The upper deck of a delivery robot's chassis passes the load of the body's mast to four pillars and holds the power parts. Datum: robot centre, x left, y rearward.
- Pillars below: M6 at ±95/±158.
- Mast foot on top: 100 square at 0/38, M8 at ±36/2 and ±36/74. It brings a moment of 120 N m fore and aft. The mast must come off from above.
- A stiffening channel underneath, 102 wide, takes that moment lengthwise: M6 at ±36/-158, ±36/-70 and ±36/172.
- On top: a rail with M4 at ±53/135, an earth screw M4 at -68/150, and a resistor with M3 at -70.1/54.2 and -89.9/35.9.
- Cable looms rise at ±78/-10 and -78/100, through 30 mm holes, and must be held there.
- A shell is lowered over the deck later, and its opening has a radius of 226.
- One per robot, 150 a year.

The channel carries the moment along the robot, so the deck only has to bring it sideways from the channel's screws to the pillars, 59 mm away. Each pillar takes 120 / 0.316 / 2 = 190 N, or 11 N m at that lever. Over some 60 mm of width, a 5 mm plate then sees about 45 MPa, which aluminium 5052 bears well.

It is a flat plate, laser cut and tapped: 224 wide and 358 long, with R14 corners. Its farthest corner lies 210 from the centre, so the shell passes.

The mast's holes are tapped M8. Bolts screwed up from below stay in the deck as studs, and the mast is then nutted and freed from above. Five millimetres of thread only keep a bolt in place; the nut takes the load.

Beside each cable hole is a 9 x 4 slot for a tie that grips the loom. A slot of 110 x 42 ahead of the mast saves weight.

CAD program (build123d, mm):

```python
"""Top deck."""

import math
from build123d import *

CLEAR = {3: 3.4, 4: 4.5, 5: 5.5, 6: 6.6, 8: 9}  # clearance holes
SIDES = (1, -1)  # left, right
ARM_Y = 38
PILLAR_X = 95
PILLAR_Y = 158
TOP_T = 5
DECK_W = 224
DECK_END = PILLAR_Y + 16
CHANNEL_SCREWS = (-PILLAR_Y, -70, 172)
TOP_REAR = 184
DECK_SLOT_Y, DECK_SLOT_L, DECK_SLOT_W = -88, 110, 42  # lightening, through the deck and the channel under it
GROMMET_D, TIE_SLOT = 30, (4, 9, 24)  # a tie through each slot grips its loom; the ties are left out
RESISTOR_AT = (-80, 45)
RESISTOR_LUGS = [(9.9, 9.15), (-9.9, -9.15)]
EARTH_AT = (-68, 150)
GROMMET_X = 78
SIGNAL_Y = -10
POWER_Y = 100
RAIL_Y = 135
RAIL_SCREW_X = 53
FOOT_SCREW = 36


def corners(x, y, centre=(0, 0)):
    return [(centre[0] + i * x, centre[1] + j * y) for j in (-1, 1) for i in (1, -1)]


PILLARS = corners(PILLAR_X, PILLAR_Y)
MAST_STUDS, CHANNEL_POINTS = corners(FOOT_SCREW, FOOT_SCREW, (0, ARM_Y)), [(side * FOOT_SCREW, y) for side in SIDES for y in CHANNEL_SCREWS]
RESISTOR_SCREWS = [(RESISTOR_AT[0] + x, RESISTOR_AT[1] + y) for x, y in RESISTOR_LUGS]
SIGNAL_GROMMETS = [(side * GROMMET_X, SIGNAL_Y) for side in SIDES]
DECK_GROMMETS = [*SIGNAL_GROMMETS, (-GROMMET_X, POWER_Y)]


def holes(points, diameter):
    """Round holes in the open sketch."""
    with Locations(*points):
        Circle(diameter / 2, mode=Mode.SUBTRACT)


def cable_ways(points):
    """Holes for grommets in the open sketch, each with a slot for a tie outside it."""
    width, length, beside = TIE_SLOT
    holes(points, GROMMET_D)
    with Locations(*[(x + math.copysign(beside, x), y) for x, y in points]):
        SlotOverall(length, width, rotation=90, mode=Mode.SUBTRACT)


with BuildPart() as part:
    with BuildSketch():
        with Locations((0, (TOP_REAR - DECK_END) / 2)):
            RectangleRounded(DECK_W, DECK_END + TOP_REAR, 14)
        holes(PILLARS + CHANNEL_POINTS, CLEAR[6])
        holes(MAST_STUDS, 8)
        cable_ways(DECK_GROMMETS)
        holes([EARTH_AT, *((side * RAIL_SCREW_X, RAIL_Y) for side in SIDES)], 4)
        holes(RESISTOR_SCREWS, 3)
        with Locations((0, DECK_SLOT_Y)):
            SlotOverall(DECK_SLOT_L, DECK_SLOT_W, rotation=90, mode=Mode.SUBTRACT)
    extrude(amount=TOP_T)

result = part.part
```
